The lower side of a machine cabin is divided into bays by short uprights, three to a side and 60 a year. Each stands between a bottom rail and a sill, 738.8 mm apart; both are steel tubes 50.8 mm deep, flush on the outside. A cable trunk runs along the inside and is fixed to the uprights; its face lies 31.75 mm behind the cabin's outer surface. Cover panels close some of the bays and hang on small tabs welded to the uprights' sides. The roof and a person leaning on the sill can put 1.5 kN on one upright. It must also stand an occasional kick.

The load is light, so the neighbours shape most of this piece. It is sawn from S235 tube of 50.8 x 31.75 mm with 2 mm walls and welded in.

The 31.75 mm depth brings its back to the cable trunk while its front stays flush with the rails. The trunk can then be welded straight on, without brackets. The wider sides lie along the cabin wall, and the depth gives the panel tabs a flat face to sit on.

The wall section is 307 mm², so 1.5 kN makes 5 MPa. Buckling would need about 190 kN over this length (π²EI/L² with I = 5.1 cm⁴), so 2 mm is plenty and still welds without burning through.

Both ends are cut square and there are no holes. One saw setting makes all six for a cabin.

The model, in CadQuery:

```python
"""Bay post."""

import cadquery as cq

INCH = 25.4
POST = 2 * INCH
WALL = 2
SILL_TOP = 1000
SILL = 3 * INCH
SKIRT_TOP = 185
BAY_POST_DEPTH = 1.25 * INCH
OPENING_Z = (SKIRT_TOP, SILL_TOP - SILL)


def size(span):
    return abs(span[1] - span[0])


def tube(length, width, height, wall=WALL):
    """Rectangular tube along x."""
    bore = (
        cq.Workplane("XY")
        .box(length, width - 2 * wall, height - 2 * wall)
        .edges("|X")
        .fillet(0.5 * wall)
    )
    return (
        cq.Workplane("XY")
        .box(length, width, height)
        .edges("|X")
        .fillet(1.5 * wall)
        .cut(bore)
    )


result = tube(size(OPENING_Z), POST, BAY_POST_DEPTH)
```
